Warehouse racks of 500 kg rest on this deck while a robot carries them; in the worst case a rack bears only on two bars at the deck's ends. The deck covers the robot's body, 900 x 600 mm with corners cut back 35, and sits centrally on a turning steel rim of 200 mm inside and 232 mm outside diameter, which has eight M8 threads on a 216 mm circle, the first 22.5° from the long axis. Nothing may stand above its top, since racks slide over it, and its ends may sag no more than 4 mm, or the gap below gets too narrow for fingers. Trays are sometimes bolted on with four M8 screws, 170 mm either side of the middle lengthwise and 150 across; as the deck turns, these pass over the upright edge of a sheet steel collar, 5 mm under it. 300 decks a year, for indoor use.

The rim holds only the middle, so each end is a cantilever of 450 − 116 = 334 mm under 2,450 N. In 15 mm aluminium, taken as a beam 600 wide, it sags 2.6 mm at 36 MPa; even if only the rim's 232 mm of width carried it there, that would be 94 MPa. As a plate gripped only on the rim's circle it gives more, a little over 3 mm, which is still within the 4. With 12 mm it would sag about 6, too much. Steel of 10 mm is about as stiff but weighs 42 kg against 22, all of it on the lift.

A flat plate needs no more than laser cutting, then drilling in a jig and a coat of white powder. Ribs underneath would eat into the finger gap.

The outline follows the body, with its corners rounded to 12 mm so that they don't catch. The eight M8 screws are countersunk, which keeps the top flush for sliding racks. The tray holes are tapped right through, so 15 mm of aluminium thread holds each M8, and dirt falls out below. A tray's screws may stand out no more than 3 mm underneath, or they could catch the collar as the deck turns.

The part in FreeCAD (millimetres):

```python
"""Top plate."""

import math
import FreeCAD as App
import Part
from FreeCAD import Vector


def grid(x, y, at=(0, 0)):
    """Four places, x and y to either side of a point."""
    return [(at[0] + i * x, at[1] + j * y) for i in (-1, 1) for j in (-1, 1)]


def ring(circle, count, start=0, at=(0, 0)):
    """Places evenly spaced on a bolt circle."""
    turns = [math.radians(start + 360 * k / count) for k in range(count)]
    return [(at[0] + circle / 2 * math.cos(a), at[1] + circle / 2 * math.sin(a)) for a in turns]


CLEAR = {3: 3.4, 4: 4.5, 5: 5.5, 6: 6.6, 8: 9.0}  # clearance holes
SINK = 2.24  # ISO 10642 head, in diameters
LENGTH = 900
WIDTH = 600
CORNER = 35
DECK_T = 15  # 500 kg on bars at its ends bend it 3 mm
DECK_HOLES = grid(170, 150)  # M8, for a tray or rack pins
RING_RIM = (200, 232)
DECK_SCREWS = ring(sum(RING_RIM) / 2, 8, 22.5)


def cut_corners(length, width, corner):
    x, y = length / 2, width / 2
    return [(x, corner - y), (x, y - corner), (x - corner, y), (corner - x, y), (-x, y - corner), (-x, corner - y), (corner - x, -y), (x - corner, -y)]


def tap(d, x, y):
    """A tapped hole, right through the plate."""
    return Part.makeCylinder(d / 2, DECK_T + 2, Vector(x, y, -1))


def sunk(d, x, y):
    """A clearance hole with a 90 degree countersink at the top."""
    hole, head = CLEAR[d] / 2, SINK * d / 2
    shank = Part.makeCylinder(hole, DECK_T + 1, Vector(x, y, -1))
    sink = Part.makeCone(hole, head, head - hole, Vector(x, y, DECK_T - (head - hole)))
    return [shank, sink]


points = [Vector(x, y, 0) for x, y in cut_corners(LENGTH, WIDTH, CORNER)]
plan = Part.Face(Part.makePolygon(points + points[:1]))
plate = plan.extrude(Vector(0, 0, DECK_T))
uprights = [e for e in plate.Edges if abs(e.CenterOfMass.z - DECK_T / 2) < 1e-6]
plate = plate.makeFillet(12, uprights)

for x, y in DECK_SCREWS:
    for tool in sunk(8, x, y):
        plate = plate.cut(tool)
for x, y in DECK_HOLES:
    plate = plate.cut(tap(8, x, y))

result = plate.removeSplitter()
Part.show(result)
```
